Air enters a cabinet's supply blower from both ends. The hole in the front of its housing is 228 mm across, made that large so that the wheel can be taken out. In service the hole must be narrowed to suit the wheel's inlet.

- Datum: the shaft's axis, on the housing's front face.
- The wheel is 220 mm across, its inlet 186. It starts 8 mm behind the housing's front wall.
- The motor, 130 mm across, sits in the middle of the inlet. It is already in place, with the wheel on it, when this part is fitted from the front.
- Three rubber motor mounts, 25 mm across with M6 studs, screw into the housing on a radius of 128 mm, one straight above the axis. Their ends need a flat seat.
- Flow is 0.18 m³/s of filtered room air, shared with an open inlet of 186 mm in the housing's rear wall; indoors, dry.
- We need 400 a year.

A flat ring does this, held by the motor mounts that are there anyway. It needs no screws of its own, and it comes off with the mounts when the wheel has to come out.

The bore is 186 mm, equal to the wheel's inlet, so the ring covers the blades' ends and the gap round the wheel, where air would otherwise escape forward. It is no seal: the wheel starts 9.2 mm behind the ring, and through that slot some air still runs back into the inlet. The motor, which is set to hold its airflow, runs faster to make up for it. The ring also passes over the 130 mm motor. Between motor and ring the air has 0.0139 m². The rear inlet has no motor in its way, so at most half the flow comes through here, which makes 0.09 / 0.0139 = 6.5 m/s or less.

The outside is 282 mm across. That laps the housing's hole by 27 mm all round and puts the whole foot of each mount, which reaches out to 140.5 mm, on the ring. Three 6.6 mm holes let the M6 studs through.

The ring is clamped flat against the housing, so 1.2 mm of DC01 is enough. It is laser cut, with no bends, and powder coated against rust.

CAD program (build123d, mm):

```python
"""Inlet ring."""

from build123d import *

SKIN = 1.2
INLET_D = 186
MOUNT_R = 128
MOUNTS = [Rot(0, 0, turn) * Pos(MOUNT_R, 0, 2 * SKIN) for turn in (90, 210, 330)]


def holes(places, d, depth=5, frame=Pos()):
    with Locations([frame * place for place in places]):
        Hole(d / 2, depth)


def turned(profile):
    """A half section of (r, z), revolved."""
    with BuildPart() as piece:
        with BuildSketch(Plane.XZ):
            Polygon(*profile, align=None)
        revolve(axis=Axis.Z)
    return piece.part


with BuildPart() as ring:
    add(turned([(INLET_D / 2, 0), (MOUNT_R + 13, 0), (MOUNT_R + 13, SKIN), (INLET_D / 2, SKIN)]))
    holes(MOUNTS, 6.6)

result = ring.part
```
